A robot's wrist swings in a fork. A reducer carries its left side; you design the journal on the right. Datum is the wrist's right face, on the swing axis, measured outward. The wrist has a 42 mm bore, chamfered 0.5 mm at its mouth, and four M4 threads on a 51 mm circle, at 45° to the forearm. In the fork sits a ball bearing, 60 × 78 × 10 mm, from 2 to 12 mm out. Its inner ring is yours to hold. Peak load on it is 2 kN across the axis. The last motor's leads, a 4.5 mm bundle, pass through the centre. On your outer face they need an M4 thread for a tie mount, 21 mm in front of the axis, and another for an earth ring, 21 mm below it. The earth path runs through your part into the wrist. The journal must come out with the wrist in place, because the reducer's screws are reached through its bore. 1,000 a year.

I make it a separate turned sleeve of C45 steel. Once it is out, and the last motor too, which sits in the wrist behind it, the wrist's 42 mm bore is open and a straight driver reaches the reducer's screws.

A pilot 4 mm long enters that bore with 0.04 mm of play and carries the load: 2,000/(42 × 3) = 16 MPa on the 3 mm between its own chamfer and the bore's. Four M4 screws through the sleeve keep it from tipping, as the bearing sits outside the wrist's face.

The journal is 60.015 mm across, so the bearing's inner ring sits tight on it. It is 12 mm long: 10 for the bearing, and 2 that keep it off the wrist's face. A 64 mm flange, 2 mm thick, backs the ring from outside, and sleeve and bearing go in together.

The 24 mm bore leaves ample room for the leads, and its edges are chamfered 2 mm so that they don't chafe. The tie and earth threads are blind, 8 and 9 mm deep. The steel is blackened, but the outer face and the shoulder that seats on the wrist stay bare, so that the earth current passes.

CAD program (build123d, mm):

```python
"""Trunnion."""

import math
from collections import namedtuple
from build123d import *

RIGHT = (1, 0, 0)
STOCK = 3  # machining allowance on castings
LEAD = 0.5  # lead-in chamfer
SLIP = 0.04  # a pilot's clearance, off the shaft
SEAT = 0.015
PITCH = {3: 0.5, 4: 0.7, 5: 0.8, 6: 1, 8: 1.25, 10: 1.5, 12: 1.5, 25: 1.5}
CLEAR = {3: 3.4, 4: 4.5, 5: 5.5, 6: 6.6, 8: 9, 10: 11, 16: 18}
RING_LEAD = 2
RING_LEAD_ANGLE = 30
Facing = namedtuple("Facing", "on size inner height", defaults=(0, STOCK + 1))  # size: a diameter, or width and height
Bore = namedtuple("Bore", "on d depth cored start fit funnel", defaults=(0, True, False))
Holes = namedtuple("Holes", "on points kind d depth through sink passage", defaults=(False, None, 0))  # kind: drill, ream, tap or spot; passage: how deep the tap drill goes on
Round = namedtuple("Round", "start outside inside flare nose", defaults=(LEAD, None))
FACING_CORNER = 10


def face(origin, out):
    """A face's plane. Its x is the piece's x; on faces that look left or right its y is up."""
    return Plane(origin, x_dir=(0, out[0], 0) if out[0] else RIGHT, z_dir=out)


def polar(radius, angle):
    return radius * math.cos(math.radians(angle)), radius * math.sin(math.radians(angle))


def ring(pcd, count, first=0):
    return [polar(pcd / 2, first + k * 360 / count) for k in range(count)]


def spots(on, points, lift=0):
    return [on.location * Pos(x, y, lift) for x, y in points]


GEAR_BEARING = WRIST_BEARING = (60, 78, 10)  # 6812
WRIST_HALF = 38
WRIST_RIGHT = face((WRIST_HALF, 0, 0), RIGHT)
TRUNNION_PILOT, TRUNNION_LONG = 42, 14
TRUNNION = Round(-4, [(TRUNNION_PILOT - SLIP, 0), (WRIST_BEARING[0] + SEAT, 12), (64, TRUNNION_LONG)], [(24, TRUNNION_LONG)], 2)
TRUNNION_HOLES = Holes(WRIST_RIGHT, ring(51, 4, 45), "tap", 4, 8)
TRUNNION_FLANGE_HOLES = Holes(Plane.XY.offset(TRUNNION_LONG), TRUNNION_HOLES.points, "drill", CLEAR[4], TRUNNION_LONG, True)
LEAD_TIE_ANGLE = 0
LEAD_TIE_HOLE = Holes(TRUNNION_FLANGE_HOLES.on, [polar(21, LEAD_TIE_ANGLE)], "tap", 4, 8)
WRIST_EARTH_HOLE = LEAD_TIE_HOLE._replace(points=[polar(21, LEAD_TIE_ANGLE - 90)], depth=9)


def polygon(on, points):
    """A sketch through (x, y) corners; a third number rounds that corner."""
    with BuildSketch(on) as drawn:
        Polygon(*[p[:2] for p in points], align=None)
        for x, y, radius in (p for p in points if len(p) == 3):
            fillet(drawn.vertices().sort_by_distance((x, y, 0))[0], radius)
    return drawn.sketch


def oblong(on, width, height, radius=0, at=((0, 0),)):
    with BuildSketch(on) as drawn, Locations(*at):
        RectangleRounded(width, height, radius) if radius else Rectangle(width, height)
    return drawn.sketch


def upright(on):
    """The plane of a profile that is revolved about on's z."""
    return Plane(on.origin, x_dir=on.x_dir, z_dir=-on.y_dir)


def turned(profile, on=Plane.XY, mode=Mode.ADD):
    revolve(polygon(upright(on), profile), Axis(on.origin, on.z_dir), mode=mode)


def contour(start, steps, way, lead=LEAD):
    """The (radius, z) line of a stepped shaft (way 1) or bore (way -1), with a chamfer on each proud corner."""
    line, z = [], start
    for k, (d, end) in enumerate(steps):
        before, after = ((d - steps[j][0]) * way if 0 <= j < len(steps) else math.inf for j in (k - 1, k + 1))
        line += [(d / 2 - way * lead, z), (d / 2, z + lead)] if d and before > 3 * lead else [(d / 2, z)]
        line += [(d / 2, end - lead), (d / 2 - way * lead, end)] if d and after > 3 * lead else [(d / 2, end)]
        z = end
    return line


def outer_contour(sizes):
    line, (d, end) = contour(sizes.start, sizes.outside, 1), sizes.outside[-1]
    return [*line[:-2], (d / 2, end - sizes.nose[1]), (sizes.nose[0] / 2, end)] if sizes.nose else line


def stepped(sizes, on=Plane.XY):
    bore = contour(sizes.start, sizes.inside, -1, sizes.flare) or [(0, sizes.start), (0, sizes.outside[-1][1])]
    turned(outer_contour(sizes) + bore[::-1], on)


def pilot_drill(holes):
    """The drill that goes first, and how deep its full diameter goes."""
    if holes.kind == "tap":
        return round(holes.d - PITCH[holes.d] + 0.01, 1), holes.passage or holes.depth + (2.5 if holes.through else 3) * PITCH[holes.d]
    if holes.kind == "ream":
        return holes.d - 0.2, holes.depth + 1
    return holes.d, holes.depth + 0.5 * holes.through


def hole_profile(holes):
    d, deep = pilot_drill(holes)
    sink_d, sink_deep = holes.sink or (holes.d, 0)
    line = [(0, 1), (sink_d / 2, 1)] + ([(sink_d / 2, -sink_deep), (holes.d / 2, -sink_deep)] if holes.sink else [])
    if d != holes.d:
        full = deep - 0.25 if holes.through else holes.depth
        line += [(holes.d / 2, -full), (d / 2, -full)]
    return line + [(d / 2, -deep), (0, -deep - (holes.kind != "spot") * d / 2 * math.tan(math.radians(20)))]


def cutter_path(cut):
    """The solids that one machined feature takes away."""
    if isinstance(cut, Holes):
        profile, places = hole_profile(cut), spots(cut.on, cut.points)
    elif isinstance(cut, Bore):
        r, top = cut.d / 2, -cut.start
        deep, slope = (RING_LEAD, math.tan(math.radians(RING_LEAD_ANGLE))) if cut.funnel else (LEAD, 1)
        mouth = [(r, top - deep), (r + (deep + 0.2) * slope, top + 0.2)] if cut.fit else [(r, top + 0.2)]
        profile, places = [(0, -cut.depth), (r, -cut.depth), *mouth, (0, top + 0.2)], [cut.on.location]
    elif isinstance(cut.size, tuple):
        return [extrude(oblong(cut.on, *cut.size, FACING_CORNER), cut.height, mode=Mode.PRIVATE)]
    else:  # a negative inner diameter is a boss that stays
        boss, r = max(-cut.inner, 0) / 2, cut.size / 2
        profile, places = [(boss, 0), (r, 0), (r, cut.height), (boss, cut.height)], [cut.on.location]
    tool = revolve(polygon(Plane.XZ, profile), Axis.Z, mode=Mode.PRIVATE)
    return [place * tool for place in places]


def machine(cuts):
    """Takes faces, then bores, then holes out of the piece that is being built."""
    for kind in (Facing, Bore, Holes):
        if tools := [tool for cut in cuts if isinstance(cut, kind) for tool in cutter_path(cut)]:
            add(tools, mode=Mode.SUBTRACT)


sizes = TRUNNION
holes = [TRUNNION_FLANGE_HOLES, LEAD_TIE_HOLE, WRIST_EARTH_HOLE]

with BuildPart() as piece:
    stepped(sizes)
    machine(holes)

result = piece.part
```
